A benchtop laboratory machine needs a lower side wall that closes its base, carries the side panel above, and passes an exhaust stub and a hand crank. 600 a year.

Distances run forward from the machine's rear face, up from the floor plate's underside, and inward from the side face.

- Floor plate: three M4 threads at 98, 228 and 438 forward, 14 inward, entered from below.
- Side panel: sits at 64.1 up. M4 screws come down at the same three places, with no access from inside.
- Rear panel: one M4 screw from behind, 18.1 up, 14 inward. The panel is 1.9 thick, starts 1.9 forward and comes down from above, with its nuts 2 mm proud of its front.
- Exhaust stub, 42 mm diameter: 174 forward, 32.1 up, with M4 screws from outside 38 mm to each side.
- Crank bush, for a 12 mm hole: 48.6 forward, 39.4 up.
- The front cover starts at 511 forward. The bench is 11.9 below the datum; keep 8 mm clear of it.
- Load: about 60 N from the panel and what hangs on it. Solvent splashes and wiping.

The wall joins a plate below, a panel above and another behind, so it needs a flange on three sides. Laser-cut and bent DC01 of 1.9 mm gives all three in one piece, and powder coat protects it.

The section is a channel 66 mm high with 22 mm flanges. The lower flange goes under the floor plate and takes its screws in 4.5 mm holes. The upper one carries the panel: 60 N at 14 mm from the face bends it by only a few MPa over its length. Nobody can hold a nut inside, so the upper flange has 5.4 mm holes for clinch nuts, as do the two places beside the exhaust.

The stub's hole is 43.5 mm, which leaves 0.75 mm all round. The bends stop short of each other at the rear corner, and a slot in the upper flange lets the rear panel's nuts pass. The skirt ends 0.5 mm before the front cover.

CAD program (CadQuery, mm):

```python
"""Left skirt. The origin is the machine's centre, on the bench; x runs forward, z up, and this side is at -y.
The brief's distances start at x = -268 (rear face), y = -268 (side face) and z = 11.9 (floor plate's underside)."""

import cadquery as cq

SIDES = (-1, 1)
CLEAR = {3: 3.4, 4: 4.5, 5: 5.5, 6: 6.6}
CLINCH = {3: 4.2, 4: 5.4}  # holes for self-clinching nuts
SHEET = 1.9
BEND_R = 1.9
BEND_OUT = SHEET + BEND_R
HALF = 268
BASE_Z = 10
SEAM_Z = 76
SEAM_X = 243
FLANGE = 22
WALL_IN = HALF - SHEET
FLOOR_Z = BASE_Z + SHEET
FLOOR_T = 6.35
FLOOR = FLOOR_Z + FLOOR_T
FLANGE_LINE, FLANGE_SCREW_X = HALF - 14, (-170, -40, 170)
FLANGE_SCREWS = [(x, -FLANGE_LINE) for x in FLANGE_SCREW_X]
REAR_SCREW_Z = 30
REAR_OUT, REAR_IN = -WALL_IN, -WALL_IN + SHEET
SPIGOT_X = -94
SPIGOT_Z = 44
STUB_D = 42
SPIGOT_HOLES = [(SPIGOT_X + s * 38, SPIGOT_Z) for s in SIDES]
JACK_X = -75
DRIVE_Z = FLOOR + 33
BELT_CENTRES = 144.4
CRANK_X = JACK_X - BELT_CENTRES
CRANK_BUSH_D = 12


def block(x, y, z):
    """A box over three ranges."""
    return cq.Workplane("XY", origin=(x[0], y[0], z[0])).box(
        x[1] - x[0], y[1] - y[0], z[1] - z[0], centered=False
    )


inner, relief = HALF - FLANGE, BEND_OUT + 0.5

# side wall with its top and bottom flanges
channel_x = (relief - HALF, SEAM_X - 0.5)
channel = (
    block(channel_x, (-HALF, -inner), (BASE_Z, SEAM_Z))
    .faces("<Y").edges("|X").fillet(BEND_OUT)
    .cut(
        block(channel_x, (-WALL_IN, -inner), (FLOOR_Z, SEAM_Z - SHEET))
        .faces("<Y").edges("|X").fillet(BEND_R)
    )
)

# bend round the rear corner
corner_z = (BASE_Z + relief, SEAM_Z - relief)
corner = (
    block((-HALF, -inner), (-HALF, -inner), corner_z)
    .edges("|Z and <X and <Y").fillet(BEND_OUT)
    .cut(
        block((-WALL_IN, -inner), (-WALL_IN, -inner), corner_z)
        .edges("|Z and <X and <Y").fillet(BEND_R)
    )
)

part = (
    channel
    .union(corner)
    .union(block((-HALF, REAR_OUT), (relief - HALF, -inner), (BASE_Z, SEAM_Z - 0.5)))  # the seam runs on across the corner strip
)

# flange and rear screws
bottom = cq.Workplane("XY", origin=(0, 0, BASE_Z))
top = cq.Workplane("XY", origin=(0, 0, SEAM_Z - SHEET))
rear = cq.Workplane("YZ", origin=(-HALF, 0, 0))
part = (
    part
    .cut(bottom.pushPoints(FLANGE_SCREWS).circle(CLEAR[4] / 2).extrude(SHEET))
    .cut(top.pushPoints(FLANGE_SCREWS).circle(CLINCH[4] / 2).extrude(SHEET))
    .cut(rear.center(-FLANGE_LINE, REAR_SCREW_Z).circle(CLEAR[4] / 2).extrude(SHEET))
    .cut(block((REAR_IN, REAR_IN + 4), (BEND_OUT + 2 - HALF, -inner), (SEAM_Z - SHEET, SEAM_Z)))  # the rear panel's nuts pass here
)

# spigot and crank bush in the side wall
wall = cq.Workplane("XZ", origin=(0, -HALF, 0))
part = (
    part
    .cut(wall.pushPoints([(SPIGOT_X, SPIGOT_Z)]).circle((STUB_D + 1.5) / 2).extrude(-SHEET))
    .cut(wall.pushPoints(SPIGOT_HOLES).circle(CLINCH[4] / 2).extrude(-SHEET))
    .cut(wall.pushPoints([(CRANK_X, DRIVE_Z)]).circle(CRANK_BUSH_D / 2).extrude(-SHEET))
)

result = part
```
